The left drive wheel of a robot vacuum cleaner hangs on an arm that swings 22 degrees about its motor, and this is the inboard half of its gearbox. From the pivot axis at the motor's face, it takes the motor (24.4 mm can inboard, 6.4 boss, M3 threads 8.5 above and below), the free ends of three 2 mm gear pins 10.8, 23.4 and 37.8 ahead, each loaded by up to 41 N, a 10 x 6 axle bush 54 ahead, and a cover that meets it 9.5 outboard, with ST2.2 screws 37 ahead at ±16.2 and 70 ahead at ±13.6. The arm turns in a 28.7 mm bore 21.5 to 23.5 inboard, stops under a roof 20 above the pivot and, dropped, at an upright edge 8 ahead and 20 to 22 above, where it must also press a microswitch's lever 23.3 to 26.5 above and from 3.6 outboard, while a 15 N spring hooks on 6.3 behind, 32.4 above and 6.3 outboard; 30,000 a year, in household dust.

Gear centres must hold beside a warm motor, so I mould the case in PA6 with 30 % glass.

The motor's sleeve is also the pivot: 28.6 mm outside at the motor's face and 28.1 in the bearing, because of its draft, 24.5 long, with a bore from 24.6 up. No separate bearing pin is needed, and two ribs on it take end thrust. The pins are fixed in the cover, so their seats here are slots, 2.05 wide and 2.35 long along the line of centres. They absorb the two mouldings' unlike shrinkage, while the tooth load acts mainly across them.

Round the axle the case has a 20 mm radius, which meets the roof as the upper stop. A horn carries the spring, and its front face leans by 22 degrees, so that it stands upright against the lower stop. The spring's 3.5 mm peg sees 15 N x 4.3 mm / 4.2 mm³ = 15 MPa at its root. A nib at its tip keeps the hook on; a notch through the horn lets the mould form it without a slide.

The model, in FreeCAD:

```python
"""Gear case left: origin on the pivot at the motor's face, x ahead to the axle, z outboard, so y points down.

The right case, on which y points up, is built first and then mirrored.
"""

import math
import FreeCAD as App
import Part
from FreeCAD import Vector

DRAFT, SHUT_OFF = 0.6, 3.5  # of walls, and of windows in which the mould's halves shut on each other
THIN = 2
COVE = THIN / 2
PILOT_S = 1.75
BOSS_S = 5.2
MODULE = 0.6
PINION = 12
WHEEL_TRAIN = (24, 30, 36, 42)
PIN_D = 2
PIN_SLOT = (PIN_D + 0.05, PIN_D + 0.35)  # width and length of a pin's far seat: it takes up the unlike shrinkage of two mouldings
MOTOR_SCREWS, MOTOR_BOSS = 8.5, 6.4  # face of 370 and 500 size motors
MOTOR_370 = (24.4, 30.8)
SHAFTS = [sum(MODULE * (PINION + z) / 2 for z in WHEEL_TRAIN[:k]) for k in range(5)]
ARM, DROP = SHAFTS[-1], 22
R_PIVOT = 14.5
R_AXLE_END = 20
Z_SEAM = 9.5
Z_GEARS = 2.5
Z_PINS = 0.9
CASE_SCREWS = [(37, 16.2), (37, -16.2), (70, 13.6), (70, -13.6)]
SLEEVE_D = 28.6
SLEEVE_L = 24.5
HORN_R, HORN_FRONT, PEG_D = 33, 8, 3.5
NIB_REACH, NIB_W, Z_NIB = 2.7, 2, (9, 10.5)  # behind the peg's tip, it keeps the spring's hook on
UP = Vector(0, 0, 1)


def polar(r, degrees, at=(0, 0)):
    return at[0] + r * math.cos(math.radians(degrees)), at[1] + r * math.sin(math.radians(degrees))


def rect(x0, x1, y0, y1):
    return [(x0, y0), (x1, y0), (x1, y1), (x0, y1)]


def inset(points, by):
    """The corners of a counter-clockwise polygon after its sides have moved inward."""
    corners = []
    for k, (x, y) in enumerate(points):
        before, after = points[k - 1], points[(k + 1) % len(points)]
        a = Vector(before[1] - y, x - before[0], 0).normalize()
        b = Vector(y - after[1], after[0] - x, 0).normalize()
        shift = (a + b) * (by / (1 + a.dot(b)))
        corners.append((x + shift.x, y + shift.y))
    return corners


def belt(circles, z):
    """The outline of a belt round circles (x, y, r), given counter-clockwise; it passes inside those with a negative r."""
    ways = [math.degrees(math.atan2(b[1] - a[1], b[0] - a[0]) - math.acos(round((a[2] - b[2]) / math.dist(a[:2], b[:2]), 12)))
            for a, b in zip(circles, circles[1:] + circles[:1])]
    edges = []
    for k, (x, y, r) in enumerate(circles):
        a, b, after = ways[k - 1], ways[k], circles[(k + 1) % len(circles)]
        sweep = (b - a) % 360 - (360 if r < 0 else 0)
        start, middle, end = (Vector(*polar(r, t, (x, y)), z) for t in (a, a + sweep / 2, a + sweep))
        edges.append(Part.Arc(start, middle, end).toShape())
        following = Vector(*polar(after[2], b, after), z)
        if end.distanceToPoint(following) > 1e-6:
            edges.append(Part.LineSegment(end, following).toShape())
    return Part.Wire(edges)


def belt_prism(circles, z0, z1, draft=DRAFT):
    """The belt's outline drawn out from z0 to z1; it narrows on the way, or widens with a negative draft."""
    by = abs(z1 - z0) * math.tan(math.radians(draft))
    return Part.makeLoft([belt(circles, z0), belt([(x, y, r - by) for x, y, r in circles], z1)], True, True)


def prism(points, z0, z1, draft=DRAFT):
    """The polygon drawn out from z0 to z1; it narrows on the way, or widens with a negative draft."""
    by = abs(z1 - z0) * math.tan(math.radians(draft))
    wires = []
    for corners, z in ((points, z0), (inset(points, by), z1)):
        wires.append(Part.makePolygon([Vector(x, y, z) for x, y in corners + corners[:1]]))
    return Part.makeLoft(wires, True, True)


def post(at, d, z0, z1, draft=DRAFT):
    height = abs(z1 - z0)
    return Part.makeCone(d / 2, d / 2 - height * math.tan(math.radians(draft)), height, Vector(*at, z0), Vector(0, 0, z1 - z0))


def bore(at, d, z0, z1):
    return Part.makeCylinder(d / 2, abs(z1 - z0), Vector(*at, min(z0, z1)))


def pilot(at, d, mouth, end):
    """The cored hole of a thread-forming screw."""
    return post(at, d + 0.1, mouth, end)


def pin_slot(at, mouth, end, size=PIN_SLOT, lead=0.4):
    """The seat of a pin, with a lead-in; it is long along the line of centres."""
    wide, long = size
    circles = [(at[0] + s * (long - wide) / 2, at[1], wide / 2) for s in (1, -1)]
    seat = Part.Face(belt(circles, end)).extrude(Vector(0, 0, mouth - lead - end))
    return [seat, belt_prism(circles, mouth - lead, mouth, -45)]


def level_edges(solid, at):
    """Its edges that lie level, at that height."""
    return [e for e in solid.Edges if all(abs(v.Z - at) < 1e-3 for v in e.Vertexes)]


def coved(room, at, r=COVE):
    """A pocket that meets its floor, at that height, in a radius."""
    return room.makeFillet(r, level_edges(room, at))


def horn_outline(top):
    """The lever of the arm's spring; its front face stands upright when the wheel has dropped."""
    return [(HORN_FRONT, 9), (HORN_FRONT, top), (1.5, top), (-5, 11)]


def on_horn(solid):
    return solid.rotated(Vector(0, 0, 0), UP, DROP)


PEG = polar(HORN_R, 90 + DROP / 2)


def on_peg(solid):
    """x lies along the spring at half the drop."""
    return solid.rotated(Vector(0, 0, 0), UP, DROP / 2).translated(Vector(*PEG, 0))


def nib_window():
    """The mould reaches through the horn here, to form the underside of the peg's nib."""
    return on_peg(prism(rect(-5, -1, -NIB_W / 2, NIB_W / 2), Z_NIB[0], -1, -SHUT_OFF))


def gear_room():
    r_pivot, r_axle = R_PIVOT - 1.8, R_AXLE_END - 1.8
    y = r_pivot + COVE
    x = ARM - math.sqrt((r_axle + COVE) ** 2 - y ** 2)
    return belt_prism([(0, 0, r_pivot), (x, -y, -COVE), (ARM, 0, r_axle), (x, y, -COVE)], THIN, Z_SEAM, -DRAFT)


def horn_room():
    corners = inset([(6.2, 14.5), (6.2, 24.7), (2.7, 24.7), (-0.9, 16)], 1.2)
    return on_horn(belt_prism([(x, y, 1.2) for x, y in corners], THIN, Z_SEAM, -DRAFT))


def make_gear_case_right():
    case = belt_prism([(0, 0, R_PIVOT), (ARM, 0, R_PIVOT)], 0, Z_SEAM)
    case = case.multiFuse([post((ARM, 0), 2 * R_AXLE_END, 0, Z_SEAM), *[post(p, BOSS_S + 0.2, 0, Z_SEAM) for p in CASE_SCREWS],
                           on_horn(prism(horn_outline(26.5), 0, Z_SEAM))]).removeSplitter()
    plate = on_horn(prism(horn_outline(HORN_R - 1), 0, THIN, 0)).fuse(bore(PEG, 7, 0, THIN)).cut(nib_window())
    nib = on_peg(prism(rect(-NIB_REACH, 0, -NIB_W / 2, NIB_W / 2), *Z_NIB))
    case = case.multiFuse([plate, bore(PEG, PEG_D, 0, Z_NIB[1]), nib]).removeSplitter()
    case = case.cut([coved(room, THIN) for room in (gear_room(), horn_room())]).removeSplitter()

    # Sleeve round the motor, which is the inboard pivot, with two thrust ribs; boss of the axle's bush
    case = case.fuse(post((ARM, 0), 14, 0, -5.2)).removeSplitter()
    root = [e for e in level_edges(case, 0) if abs(e.Vertexes[0].Point.distanceToPoint(Vector(ARM, 0, 0)) - 7) < 0.01]
    case = case.makeFillet(COVE, root)
    case = case.multiFuse([post((0, 0), SLEEVE_D, 0, -SLEEVE_L),
                           *[prism(rect(-0.9, 0.9, y, y + 3), 0, -21.1) for y in (13, -16)],
                           *[bore((x, 0), 4.5, THIN, Z_GEARS - 0.2) for x in SHAFTS[1:4]]]).removeSplitter()
    case = case.cut([post((0, 0), MOTOR_370[0] + 0.2, 0, -SLEEVE_L, -DRAFT), bore((0, 0), MOTOR_BOSS + 0.1, 0, THIN),
                     bore((ARM, 0), 9.96, THIN - 0.5, -4), post((ARM, 0), 9.96, THIN - 0.5, THIN, -45),
                     bore((ARM, 0), 7.5, -6, -4)]).removeSplitter()
    holes = [bore((0, s * MOTOR_SCREWS), 3.2, 0, THIN) for s in (1, -1)]
    for x in SHAFTS[1:4]:
        holes += pin_slot((x, 0), Z_GEARS - 0.2, Z_PINS - 0.05)
    holes += [pilot(p, PILOT_S, Z_SEAM, 0) for p in CASE_SCREWS]
    return case.cut(holes).removeSplitter()


result = make_gear_case_right().mirror(Vector(0, 0, 0), Vector(0, 1, 0))
Part.show(result)
```
